We need the outer end wall of a welded hydraulic tank that holds 19 L on a mower.

In y (rearward) and z (up) from the machine's datum, the 3 mm shell's outside runs from (-10, 455) up to (-10, 565), back to (393, 565), down to (462, 484) and on to (462, 292). The floor's upper face closes the shape through (155, 455). Where shell or floor bends, that face has a 6 mm radius. The shell butts against this wall.

On its outside the wall carries:
- a level gauge on two M10 hollow bolts at y 330, z 410 and 537, which must open into the tank, the lower one into the oil and the upper one into the air above it
- a 20 mm boss at (58, 500) for a cover screw.

Oil reaches 85 °C, and 3 g bumps make it surge to about 7 kPa. It must be tight for good. 30 a year.

An end wall that only closes a profile can stay flat. This one is 4 mm S235, laser-cut and welded tight all round, with no flange to fold.

The outline is the shell's own outside, 472 mm long and 273 mm high, with 6 mm corners to match the bends. Shell and wall therefore end flush, and the weld runs round without a step. The two corners where shell meets floor stay sharp.

At 7 kPa over a free span of about 200 mm the plate sees roughly 9 MPa, so strength doesn't set the thickness. At 4 mm it is a firmer base than the 3 mm shell for the gauge and the cover boss.

The gauge needs threads that hold on the oil side. Two 12.5 mm holes, 127 mm apart, take the pilots of M10 weld nuts from inside, and the hollow bolts open through them into the tank, the lower one into the oil and the upper one into the air above it. The boss is welded on and needs no hole.

The part in FreeCAD (millimetres):

```python
"""Oil tank outer end."""

import FreeCAD as App
import Part
from FreeCAD import Vector
from math import cos, radians, tan

WELD_NUT_HOLE = {6: 8, 10: 12.5}  # DIN 929
BACK_SLOPE = 28
BACK_TOP = (205, 425)
OIL_FRONT = -10
OIL_TOP = 565
OIL_REAR = 462
OIL_FLOOR = 452
OIL_T = 3
OIL_END_T = 4
GAUGE_Y = 330
GAUGE_ZS = (410, 537)


def hood_z(y):
    return BACK_TOP[1] - (y - BACK_TOP[0]) * tan(radians(BACK_SLOPE))


OIL_KNEE = (BACK_TOP[0] - (OIL_FLOOR - BACK_TOP[1]) / tan(radians(BACK_SLOPE)), OIL_FLOOR)
OIL_SHELL = [(OIL_FRONT, OIL_FLOOR + OIL_T), (OIL_FRONT, OIL_TOP), (393, OIL_TOP), (OIL_REAR, 484)]
gauge = True

knee = (OIL_KNEE[0] + OIL_T * tan(radians(BACK_SLOPE / 2)), OIL_KNEE[1] + OIL_T)
foot = (OIL_REAR, hood_z(OIL_REAR) + OIL_T / cos(radians(BACK_SLOPE)))

points = [Vector(-OIL_END_T / 2, y, z) for y, z in [*OIL_SHELL, foot, knee]]
profile = Part.Face(Part.makePolygon(points + points[:1]))
plate = profile.extrude(Vector(OIL_END_T, 0, 0))

# The corners at the front of the floor and at the foot stay sharp
rounded = [Vector(0, y, z) for y, z in [*OIL_SHELL[1:], knee]]
corners = [e for e in plate.Edges if any(e.CenterOfMass.distanceToPoint(p) < 0.01 for p in rounded)]
plate = plate.makeFillet(2 * OIL_T, corners)

if gauge:
    for z in GAUGE_ZS:
        hole = Part.makeCylinder(WELD_NUT_HOLE[10] / 2, OIL_END_T + 2,
                                 Vector(-OIL_END_T / 2 - 1, GAUGE_Y, z), Vector(1, 0, 0))
        plate = plate.cut(hole)

result = plate
Part.show(result)
```
